If the centrifuge's rotor fails at 4,000 rpm, this guard has to keep the pieces in. A loaded carrier breaking loose is 0.96 kg at 47 m/s, or 1,060 J. Heights are down from the deck's top face, radii from the spindle.

Carriers run between 9 and 99 mm down, inside a thin bowl with an outer radius of 167 mm. The bowl's rim rests on the guard at 5.5 down and is flat from radius 171 to 177. Four lugs for the bowl join its outside at 30, 150, 210 and 330°.

On the floor, 256 down, the guard joins three feet centred on 90, 210 and 330°, each 36° wide with its outer edge at radius 172. Cooling air from the motor must get out sideways below 149 mm. The housing's sides are 196 mm from the spindle. 2,000 a year. A burst test will decide.

Steel that stretches a long way before it tears is what stops a flying carrier, so the guard is a closed hoop of 3 mm S235. Stretched evenly by 1%, the hoop takes up 235 N/mm² x 360,000 mm³ x 0.01 = 846 J, so 1,060 J needs about 1.25%. A real hit is local, and only the burst test can prove the guard.

The hoop, 110 mm high, covers the carriers' path with 3.5 mm to spare above and 16.5 mm below. Its inner radius of 172 mm leaves 5 mm round the bowl, and its top edge meets the flat part of the bowl's rim.

Three legs, each 36° or about 109 mm wide, run down to the floor. They are laser cut in the same blank as the hoop, so no weld joins leg to hoop. Between them the air has three wide openings. The blank is rolled, its seam welded, and the guard zinc plated after welding.

CAD program (build123d, mm):

```python
"""Guard ring. Rolled hoop with a welded seam, which holds a burst; its three wide legs are cut in the same blank.

z = 0 is the hoop's top edge, 5.5 below the deck's top face; z points up, and the spindle is the z axis."""

from math import cos, radians, sin
from build123d import *

DECK = 268
FOOT_H = 10
HEIGHT = DECK - FOOT_H
CHASSIS = 2
HEAVY = 3
BOWL_T = 1
BOWL_TOP = -4.5
GUARD_R = 172
GUARD_H = 110
LEG_ARC = 36
LEG_ANGLES = (90, 210, 330)
LEG_H = HEIGHT - CHASSIS + BOWL_TOP - BOWL_T
DOWN = (Align.CENTER, Align.CENTER, Align.MAX)
CUT = Mode.SUBTRACT


def around(r, angles, centre=(0, 0)):
    return [(centre[0] + r * cos(radians(a)), centre[1] + r * sin(radians(a))) for a in angles]


def outline(*corners):
    """A face through corners (x, y) or (x, y, radius)."""
    with BuildSketch() as sketch:
        with BuildLine():
            Polyline(*[c[:2] for c in corners], close=True)
        make_face()
        for x, y, r in (c for c in corners if len(c) == 3):
            fillet(sketch.vertices().sort_by_distance((x, y, 0))[0], r)
    face = sketch.face()
    return face if face.normal_at().Z > 0 else -face


def leg_sector(angle=0):
    return outline((0, 0), *around(2 * GUARD_R, (angle - LEG_ARC / 2, angle + LEG_ARC / 2)))


with BuildPart() as ring:
    Cylinder(GUARD_R + HEAVY, GUARD_H, align=DOWN)
    with BuildSketch():
        add([leg_sector(angle) for angle in LEG_ANGLES])
        Circle(GUARD_R + HEAVY, mode=Mode.INTERSECT)
        Circle(GUARD_R, mode=CUT)
    extrude(amount=-LEG_H)
    Cylinder(GUARD_R, GUARD_H, align=DOWN, mode=CUT)

result = ring.part
```
